Wanted: the elastic insert of a small shaft coupling. It drives the lead screw of a 3D printer's bed and takes up small errors of alignment between motor and screw.

- Two facing hubs, 28 mm across. Each has three jaws 40° wide and 7.5 mm high, with a 14 mm recess between them. The roots of the jaws are 8 mm apart.
- The jaws of the two hubs alternate. The insert must fill the gaps between them without play, as the screw turns both ways.
- The motor's 5 mm shaft reaches 1 mm into the space between the hubs, on the axis.
- Torque: 0.28 N m either way, at up to 240 rev/min.
- Temperature: 70 °C air, 85 °C at the motor.
- Quantity: 20 a year.

Six jaws of 40° leave 120°, so the insert has six legs of 20° each. They touch the jaws on both sides and leave no play.

In either direction three legs carry the load. At a mean radius of 10.5 mm each takes 0.28 / 0.0105 / 3 = 9 N. On about 7 × 7 mm of flank that is 0.18 MPa, which silicone bears with little squeeze. Silicone also stays elastic far above 85 °C.

The insert is 28 mm across and 8 mm thick, and so fills the space between the jaws' roots. Its core is 13 mm, 0.5 mm clear of the recess all round. A 7 mm hole through the middle keeps it off the end of the motor's shaft.

Every face is either flat or parallel to the axis. A two-part mould that opens along the axis can therefore press it in one shot, without slides or undercuts. For 20 pieces a year a single cavity is enough.

The model, in FreeCAD:

```python
"""Spider."""

import math
import FreeCAD as App
import Part
from FreeCAD import Vector

COUPLING_D = 28
COUPLING_JAW = 8
JAW_ANGLE = 40
SPIDER_CORE = 14


def polar(r, angle):
    return Vector(r * math.cos(math.radians(angle)), r * math.sin(math.radians(angle)), 0)


def sectors(angles, width):
    """Wedges about z."""
    far = COUPLING_D
    core = SPIDER_CORE / 2 - 0.5
    wedges = []
    for a in angles:
        low, high = a - width / 2, a + width / 2
        arc = Part.Arc(polar(core, low), polar(core, a), polar(core, high)).toShape()
        sides = Part.makePolygon([polar(core, high), polar(far, high), polar(far, low), polar(core, low)])
        wedges.append(Part.Face(Part.Wire([arc] + sides.Edges)))
    return wedges


spider = Part.makeCylinder(COUPLING_D / 2, COUPLING_JAW)
for wedge in sectors(range(0, 360, 60), JAW_ANGLE):
    spider = spider.cut(wedge.extrude(Vector(0, 0, COUPLING_JAW)))
spider = spider.cut(Part.makeCylinder(7 / 2, COUPLING_JAW))

result = spider.removeSplitter()
Part.show(result)
```
